This part brings one end of a current transformer's secondary winding out through cast resin to a screw terminal.

Measured from the middle of the transformer's core, the winding's face is at 30 mm and the resin's outer face at 99 mm. The terminal spans the two and must end flush outside. There a ring lug, 1 mm thick, is clamped by an M5 × 8 screw, tightened to about 2 N m. The winding's wire is soldered on at the inner end before casting.

It carries 5 A continuously and 100 A for 4 s. The two terminals of a transformer stand 36 mm apart. The resin is cast under vacuum and must not leak into the thread. With two terminals in each of three transformers, we use 3,600 a year.

Length is settled by the resin: 99 − 30 = 69 mm. What remains is the diameter, and how the part resists the screwdriver.

Brass C360 conducts well enough, solders easily and cuts a clean thread. A plain 10 mm rod, sawn to length and tapped, does the job. Round the thread, 59 mm² of brass remain, so even 100 A is only 1.7 A/mm².

I considered flats against turning. The rod's surface in the resin is π × 10 × 69 = 2,170 mm², at a radius of 5 mm. Tightening with 2 N m therefore loads the bond with 0.18 MPa, which a cast resin holds without any key. The rod stays round.

The M5 hole is blind and 12 mm deep. The screw enters by 7 mm, so it cannot bottom, and resin can reach the thread only from the open end, which the mould's face closes.

CAD program (CadQuery, mm):

```python
"""Secondary terminal. z = 0 is its outer, tapped end, 99 from the middle of the core; +z points inward, to the winding."""

import cadquery as cq

CT_L = 238
CT_CORE, CT_WINDING = (45, 68, 50), 5  # inner and outer radius and width; build of the winding
CT_RIB = 20
CT_SECONDARY_D = 10

result = (
    cq.Workplane("XY")
    .circle(CT_SECONDARY_D / 2)
    .extrude((CT_L - CT_CORE[2]) / 2 - CT_RIB - CT_WINDING)
    .cut(cq.Workplane("XY").circle(5 / 2).extrude(12))
)
```
